Left foot-carrier of a walking pool cleaner, left as one faces its front. Datum: rocking axis at the inner face; x outward, y rearward, z up; mm.
- Drive: a shaft's 10.5 square, 13.5 long, drafted 0.6°, corners 1.6, drawn in by a 4.2 screw and 9 mm washer. It rocks ±3.1° five times a second without play: 1.5 N m, knocks 9 N m.
- Tray above at z 20, met at 3.7°. Floor at z −32. Housing at x −2.5.
- Two feet, 25 wide, on 4 × 32 pins at y ±74, z −3.7, 6 mm heads inside, with a 4.2 knurl under the head that grips the inner wall. A foot needs 10.8 ahead of its pin and 29 behind; its head and spring stop against a face 8.5 above the pin.
- Skirt: a 4 mm bar at x 33.7, z −10, hung at y −30 and 46, kept down at y −46 and 62.
- An 11.3 plug snaps into the outer wall, on axis.

Chlorinated water, 40,000 a year.

I make it a 31 mm wide ABS trough, stiff for its weight, with a flat sole 8 mm off the floor. Side cores form the socket, pin holes and plug hole.

The drive is the critical spot. The socket is 10.42 mm, 0.08 tight on the square, so no rocking is lost. In a 9 N m knock the pressure on its flats peaks at about 3T/(b²L) = 41 MPa, with b = 7.3 mm between the rounded corners and L = 12.4 mm between the chamfers. That is close to ABS's yield of some 42 MPa, so the flats' ends have no reserve. The flats as a whole bear it: with their loaded halves at yield they carry pb²L/2 = 14 N m. That sum leaves out the wall, which is about 3 mm at the thinnest and which each flat pushes outward with 41 × 7.3 × 12.4 / 4 = 930 N in the knock. Moulded pods must take knocks of 9 N m on trial before release; if the wall cracks or stretches, it must be thicker. A 3 mm web takes the screw's washer.

At each end a pocket houses a foot, and its roof is the foot's stop at both ends of the swing. Small ribs keep the spring's leg in place. The pin holes are 4.12 mm.

Two ribs on top, of different heights, meet the tray at 3.7° and spare the drive. Outside, two hooks with gussets carry the skirt's bar, and a keeper beside each stops it from lifting out.

The part in CadQuery (millimetres):

```python
"""Left pod, drawn as the right one and mirrored.

The origin is on the floor in the cleaner's middle plane; x points right as one faces the cleaner's front, y rearward and z up.
The brief's datum lies at (-58.5, -14, 32), and outward is -x.
"""

from math import cos, radians, tan
import cadquery as cq

WALL = 2.5
SLIGHT = 0.6  # draft of ribs, bosses, bores and journals
SIDES = (-1, 1)
CLEAR_D = 4.5
TURBINE_Y = -14
POD_Z = 32  # height of the rocking axis, which lies at y = TURBINE_Y
TRAY_Z = 52
SQUARE = 10.5
SQUARE_ROUND = 1.6
SQUARE_END_X = 72
SQUARE_GRIP = 0.08  # the pod's socket is this much tight on the square, so that it rocks without play
TRACK_X, POD_WIDE = 74, 31
POD_IN_X, POD_OUT_X = TRACK_X - POD_WIDE / 2, TRACK_X + POD_WIDE / 2
POD_SOLE_Z, POD_HUMP_Z = 8, 42.5
POD_STOP = 3.7
POD_STOP_ARMS = (-52, 66)
FOOT_SPAN = 74
FOOT_YS = [TURBINE_Y + s * FOOT_SPAN for s in SIDES]
FOOT_LONG = 24
FOOT_SLANT = 28
FOOT_PIN_D = 4
SHOE_THICK = 6.35
SHOE_R = 12.5
SHOE_CENTRE = FOOT_LONG + SHOE_THICK - SHOE_R
FOOT_Z = SHOE_CENTRE * cos(radians(FOOT_SLANT)) + SHOE_R
FOOT_ROOF, POCKET_FRONT, POCKET_REAR = 8.5, 10.8, 29  # the foot's pocket, from its pin
POD_FRONT, POD_REAR = FOOT_YS[0] - POCKET_FRONT - WALL, FOOT_YS[1] + POCKET_REAR + WALL
POD_ROOF_Z = FOOT_Z + FOOT_ROOF + WALL
HINGE_X = 92.2
HINGE_Z = 22
HINGE_D = 4
HOOK_YS = (-44, 32)
HOOK_WIDE = 8
KEEPER_YS = (-60, 48)
KEEPER_WIDE = 4
KEEPER_X = HINGE_X + 1.5
KEEPER_Z = HINGE_Z + 2.6
PLUG_D = 11.4
SPRING_RIB_X = (3.6, 4.9)  # ribs in foot and pod, which keep the foot spring's legs between them


def lean(high, draft=SLIGHT):
    return high * tan(radians(draft))


def block(x0, x1, y0, y1, z0, z1, radius=0, draft=SLIGHT, plane="XY"):
    """Extrudes an oblong from z0 toward z1, narrowing by the draft."""
    sketch = cq.Sketch().rect(x1 - x0, y1 - y0)
    if radius:
        sketch = sketch.vertices().fillet(radius)
    body = cq.Workplane(plane).placeSketch(sketch).extrude(abs(z1 - z0), taper=draft)
    if z1 < z0:
        body = body.mirror(plane)
    return body.translate(cq.Plane.named(plane).toWorldCoords(((x0 + x1) / 2, (y0 + y1) / 2, z0)))


def turned(points, y, z):
    """Revolves (x, radius) points about the line along x through (y, z)."""
    return cq.Workplane("XY", origin=(0, y, z)).polyline(points).close().revolve(360, (0, 0, 0), (1, 0, 0))


def lengthwise(points, y, half):
    """Extrudes (x, z) points by half to each side of y."""
    return cq.Workplane("XZ", origin=(0, y, 0)).polyline(points).close().extrude(half, both=True)


def pod_side_cores(proud=0.5):
    """What the two side cores form in the right pod: socket, coring and pin hole from within, plug and screw holes from without."""
    half = (SQUARE - SQUARE_GRIP) / 2
    x0, x1, mouth, corner = POD_IN_X - proud, POD_OUT_X + proud, half + 0.6, SQUARE_ROUND - SQUARE_GRIP / 2
    socket = (TURBINE_Y - half, TURBINE_Y + half, POD_Z - half, POD_Z + half)
    entry = (TURBINE_Y - mouth, TURBINE_Y + mouth, POD_Z - mouth, POD_Z + mouth)
    coring = (TURBINE_Y - half - 1.2, TURBINE_Y + half + 1.2, POD_SOLE_Z + WALL, POD_Z - half - 3)
    inner = (
        block(*socket, POD_IN_X, SQUARE_END_X, corner, plane="YZ")
        .union(block(*entry, POD_IN_X, POD_IN_X + 1, corner + 0.6, 45, plane="YZ"))
        .union(block(*entry, POD_IN_X, x0, corner + 0.6, 0, plane="YZ"))
        .union(block(*coring, POD_IN_X, SQUARE_END_X + 0.8, 1, plane="YZ"))
        .union(block(*coring, POD_IN_X, x0, 1, 0, plane="YZ"))
    )

    plug_x, screw_x = POD_OUT_X - WALL - 0.5, SQUARE_END_X + 3
    outer = turned(
        [
            (x1, 0),
            (x1, PLUG_D / 2),
            (plug_x, PLUG_D / 2),
            (plug_x, 10.4 / 2),
            (screw_x, 10.4 / 2 - lean(plug_x - screw_x)),
            (screw_x, CLEAR_D / 2),
            (SQUARE_END_X, CLEAR_D / 2),
            (SQUARE_END_X, 0),
        ],
        TURBINE_Y,
        POD_Z,
    )

    pin_r, flare_r = (FOOT_PIN_D + 0.12) / 2, (FOOT_PIN_D + 0.8) / 2
    for y in FOOT_YS:
        inner = inner.union(
            turned(
                [
                    (x0, 0),
                    (x0, flare_r),
                    (POD_IN_X, flare_r),
                    (POD_IN_X + flare_r - pin_r, pin_r),
                    (POD_IN_X + 4, pin_r),
                    (POD_IN_X + 4, 0),
                ],
                y,
                FOOT_Z,
            )
        )
        outer = outer.union(turned([(x1, 0), (x1, pin_r), (POD_OUT_X - 4, pin_r), (POD_OUT_X - 4, 0)], y, FOOT_Z))
    return inner, outer


def make_right_pod():
    """A trough with a flat sole, and at each end a pocket whose roof stops the foot."""
    x0, x1 = POD_IN_X, POD_OUT_X
    side = [
        (POD_FRONT + 3, HINGE_Z),
        (FOOT_YS[0] - 5, 13),
        (FOOT_YS[0] + 4, POD_SOLE_Z),
        (POD_REAR - 12, POD_SOLE_Z),
        (POD_REAR - 5, 14),
        (POD_REAR - 3, HINGE_Z),
        (POD_REAR + 1, HINGE_Z),
        (POD_REAR + 1, POD_ROOF_Z),
        (TURBINE_Y + 28, POD_ROOF_Z),
        (TURBINE_Y + 12, POD_HUMP_Z),
        (TURBINE_Y - 12, POD_HUMP_Z),
        (TURBINE_Y - 28, POD_ROOF_Z),
        (POD_FRONT - 1, POD_ROOF_Z),
        (POD_FRONT - 1, HINGE_Z),
    ]
    p = (
        block(x0, x1, POD_FRONT, POD_REAR, HINGE_Z, POD_HUMP_Z, 2)
        .union(block(x0, x1, POD_FRONT, POD_REAR, HINGE_Z, POD_SOLE_Z, 2))
        .intersect(cq.Workplane("YZ", origin=(x0 - 1, 0, 0)).polyline(side).close().extrude(x1 - x0 + 2))
    )
    for y in FOOT_YS:
        p = p.cut(block(x0 + 2.35, x1 - 2.35, y - POCKET_FRONT - 0.2, y + POCKET_REAR + 0.2, POD_SOLE_Z, FOOT_Z + FOOT_ROOF))
        for s in SIDES:
            rib_x = sorted(TRACK_X + s * x for x in SPRING_RIB_X)
            p = p.union(block(*rib_x, y + 11, y + 19, FOOT_Z + FOOT_ROOF, FOOT_Z + FOOT_ROOF - 2.8, draft=0))
    p = p.cut(block(x0 + 2.3, x1 - 2.3, FOOT_YS[0] + POCKET_REAR + 2.3, FOOT_YS[1] - POCKET_FRONT - 2.3, POD_HUMP_Z, POD_SOLE_Z + WALL, 1.5))
    boss = SQUARE / 2 + 3.6
    p = p.union(block(x0 + 1.5, SQUARE_END_X + 3.5, TURBINE_Y - boss, TURBINE_Y + boss, POD_SOLE_Z + WALL, POD_Z + boss - 0.3))
    # Two ribs meet the tray under a knock, and end the drive's wind-up
    for arm in POD_STOP_ARMS:
        p = p.union(block(x0 + 1, TRACK_X + 2, TURBINE_Y + arm - 1.1, TURBINE_Y + arm + 1.1, POD_ROOF_Z, TRAY_Z - lean(abs(arm), POD_STOP)))
    # Hooks for the skirt, each with a gusset and a toe that the skirt rests on
    r = HINGE_D / 2 + 0.2
    for y in HOOK_YS:
        hook = (
            cq.Workplane("XZ", origin=(0, y, 0))
            .moveTo(x1 - 1, HINGE_Z - 4.4)
            .lineTo(HINGE_X + r, HINGE_Z - 4.4)
            .lineTo(HINGE_X + 10, HINGE_Z - 2)
            .lineTo(HINGE_X + 10, HINGE_Z)
            .lineTo(HINGE_X + r, HINGE_Z)
            .threePointArc((HINGE_X, HINGE_Z - r), (HINGE_X - r, HINGE_Z))
            .lineTo(x1 - 1, HINGE_Z)
            .close()
            .extrude(5, both=True)
            .intersect(block(x1 - 2, x1 + 20, y - HOOK_WIDE / 2, y + HOOK_WIDE / 2, HINGE_Z, HINGE_Z - 5))
            .union(block(HINGE_X + r, HINGE_X + r + 2.2, y - HOOK_WIDE / 2, y + HOOK_WIDE / 2, HINGE_Z, HINGE_Z + 3, draft=5))
        )
        gusset = lengthwise(
            [(x1 - 1, HINGE_Z - 3), (x1 - 1, HINGE_Z - 12), (HINGE_X + 9, HINGE_Z - 2.2), (HINGE_X + 9, HINGE_Z - 1), (HINGE_X + 3, HINGE_Z - 3)], y, 2
        ).intersect(block(x1 - 2, x1 + 20, y - 1.3, y + 1.3, HINGE_Z, POD_SOLE_Z))
        p = p.union(hook).union(gusset)
    # Beside each hook a keeper lies over the skirt's bar
    for y in KEEPER_YS:
        keeper = lengthwise(
            [(x1 - 1, KEEPER_Z), (KEEPER_X, KEEPER_Z), (KEEPER_X - 0.1, KEEPER_Z + 2), (x1 - 1, KEEPER_Z + 7)], y, KEEPER_WIDE
        ).intersect(block(x1 - 2, x1 + 10, y - KEEPER_WIDE / 2, y + KEEPER_WIDE / 2, KEEPER_Z, KEEPER_Z + 8))
        p = p.union(keeper)
    for core in pod_side_cores():
        p = p.cut(core)
    return p


result = make_right_pod().mirror("YZ")
```
